In our eight-channel pipette, four cylinders in a row must stay pressed up against a rib of the frame while their pistons move. Design the part that presses them.

It lies under the barrels' flat feet, 2.25 mm above the frame's floor. The barrels are 11.5 mm across with 9 mm bores. Their centres are 2.5, 20.5, 38.5 and 56.5 mm from one of two end stops, which stand 68 mm apart. The space is 3.25 mm wide, from the frame's face to the nozzle shanks. Beside the barrels, ribs 2.7 mm above the floor can hold the part until the frame is closed.

Each seal drags its barrel with 1.5 N x 0.3 = 0.45 N, up or down. Aim for about ten times that on each barrel. Stripping a tip pulls its barrel down with 6 N for a moment.

The part stays in place when the assembly is autoclaved at 121 °C. We need 6,000 a year.

A barrel that followed its piston by 0.1 mm would falsify the volume by 6.4 µL, since a 9 mm bore holds 63.6 µL per mm. The force must therefore stay well above the seal's drag, even when barrel lengths vary a little. That calls for something soft with a large squeeze.

I use silicone tube, 3 mm outside with a 1 mm bore, cut to 68 mm. One length fills the space between the end stops and serves all four barrels. Silicone withstands the autoclave.

The 2.25 mm gap squeezes the tube by 0.75 mm, a quarter of its height. I estimate about 5 N on a barrel, and somewhat less on the one that overlaps an end stop, still to be tested. The bore lets the wall bend inward, so the force changes less with the gap than it would with solid cord.

Under the ribs the tube is squeezed by 0.3 mm, which keeps it in the frame during assembly. Stripping a tip may sink its barrel slightly, but nothing is being measured then, and the tube lifts it back.

The model, in CadQuery:

```python
"""Barrel cushion. A silicone tube, squeezed by a quarter: it presses each barrel against the frame's rib with about 5 N, ten times its seal's drag"""

import cadquery as cq

CUSHION = 3
CUSHION_BORE = 1
CUSHION_LONG = 68

outside = CUSHION
bore = CUSHION_BORE
long = CUSHION_LONG

result = cq.Workplane("XY").circle(outside / 2).circle(bore / 2).extrude(long)
```
